A robot's ankle is moved by a crank in the calf and a rod down to the heel. This is the longer of a leg's two rods.

- At each end it screws into a bought rod end with a female M3 thread, 10 mm deep, whose mouth lies 21 mm from the ball's centre. A 2.4 mm lock nut sits at each mouth.
- Ball centres are 109 mm apart. The length must be adjustable by a millimetre or so, to set the sole square.
- The drive gives 5 N·m on a 20 mm crank. With the toe fully up and the foot rolled 11°, the crank is 59° off square and the rod carries 5 / (0.020 × cos 59°) = 485 N, in push as well as pull.
- Indoors, bare, handled in service.
- Two a robot, 1600 a year.

Push decides this rod. The simple answer is M3 threaded rod, but its 2.39 mm core buckles at π² × 193,000 × 1.59 / 109² = 255 N between the balls, less than the 485 N it must carry. So the body is thicker than the threads: at 3.5 mm the same sum gives about 1180 N, 2.4 times the load.

I cut it from 3.5 mm bright stainless bar, which needs no coating. Only the ends are turned down, to 3 mm over 11 mm, and threaded, with a 0.3 mm chamfer to start the nut.

The mouths of the rod ends lie 109 − 42 = 67 mm apart. At 81 mm overall, the rod enters each by 7 mm, more than two thread diameters. Each thread is 10 mm long, of which rod end and nut take 9.4 mm, so each end can still go in by 0.6 mm.

CAD program (OpenSCAD, mm):

```openscad
// Long pushrod. Its body is thicker than its threads, against buckling.

$fn = 96;

LEAD = 0.3;
ROD_D = 3;
ROD_LENGTH = 81;
ROD_BODY = 3.5;
ROD_THREAD = 11;

// Half section, from the top end down
rotate_extrude()
    polygon([
        [0, 0],
        [ROD_D / 2 - LEAD, 0],
        [ROD_D / 2, -LEAD],
        [ROD_D / 2, -ROD_THREAD],
        [ROD_BODY / 2, -ROD_THREAD],
        [ROD_BODY / 2, ROD_THREAD - ROD_LENGTH],
        [ROD_D / 2, ROD_THREAD - ROD_LENGTH],
        [ROD_D / 2, LEAD - ROD_LENGTH],
        [ROD_D / 2 - LEAD, -ROD_LENGTH],
        [0, -ROD_LENGTH]
    ]);
```
